A loose plastic drive link plugs into the end of a motor spindle. We need the nut that keeps it there but leaves it free to tilt. Take the spindle's end face as datum.

- Spindle: end face 8.75 mm across, then a plain 9.15 mm length to 3.5 mm behind the face, then M10 x 0.75 thread to 10 mm.
- Link: a flange 7.2 mm across and 1.2 mm thick lies against the face and needs 0.3 mm of end play. Ahead of it the link ends in a square 5.5 mm over its corners, over which the nut must pass.
- Room: a 17 mm bore, from 14 mm ahead of the face to 13 mm behind it.

It spins at 35,000 rpm and is tightened to 0.7 N·m with a spanner, while the spindle is locked. 5,000 a year.

The nut must tighten on the spindle and not on the link. Its inner floor therefore seats on the spindle's end face, outside a recess 7.7 mm across and 1.5 mm deep. The 1.2 mm flange keeps its 0.3 mm of play in there, however hard the nut is tightened. The 6 mm front hole passes the link's square and holds back its flange.

A plain 9.25 mm length behind the floor fits over the spindle's 9.15 mm pilot and helps to centre the nut. Thread engagement is about 6 mm, or eight turns.

The outside is 14 mm across and 12.5 mm long, which leaves 1.5 mm all round in the bore. Two opposite flats, 12 mm apart, take the spanner and keep the nut in balance. It is turned from 303 stainless bar, which cuts cleanly, and then the flats are milled.

The part in FreeCAD (millimetres):

```python
"""Coupling nut. z runs from its front toward the motor; the spindle's end face, the brief's datum, is at z = 3 (NUT_FLOOR)."""

import FreeCAD as App
import Part
from FreeCAD import Vector

NUT_THREAD = 10
NUT_PITCH = 0.75
NUT_CORE = 9.25
LINK_FLANGE_T = 1.2
LINK_FLOAT = 0.3
NUT_D, NUT_L, NUT_FRONT, NUT_HOLE, NUT_RECESS, NUT_FLATS, NUT_FLATS_L = 14, 12.5, 1.5, 6, 7.7, 12, 4
NUT_FLOOR = NUT_FRONT + LINK_FLANGE_T + LINK_FLOAT
NUT_TAP_Z = NUT_FLOOR + 2 * NUT_PITCH
NUT = [(NUT_D - 3, 0), (NUT_D, 1.5), (NUT_D, NUT_L - 0.4), (NUT_D - 0.8, NUT_L)]


def turned(outside, inside):
    """A round piece about z from its outlines."""
    points = [Vector(d / 2, 0, z) for d, z in outside + inside[::-1]]
    profile = Part.Face(Part.makePolygon(points + points[:1]))
    return profile.revolve(Vector(0, 0, 0), Vector(0, 0, 1), 360)


def bored(d, length):
    return [(d, 0), (d, length)]


nut = turned(NUT, [*bored(NUT_HOLE, NUT_FRONT), (NUT_RECESS, NUT_FRONT), (NUT_RECESS, NUT_FLOOR), (NUT_CORE, NUT_FLOOR),
                   (NUT_CORE, NUT_TAP_Z), (NUT_THREAD, NUT_TAP_Z), (NUT_THREAD, NUT_L)])
for side in (1, -1):
    y = side * (NUT_FLATS / 2 + 1)
    nut = nut.cut(Part.makeBox(NUT_D, 2, NUT_FLATS_L, Vector(-NUT_D / 2, y - 1, 0)))

result = nut
Part.show(result)
```
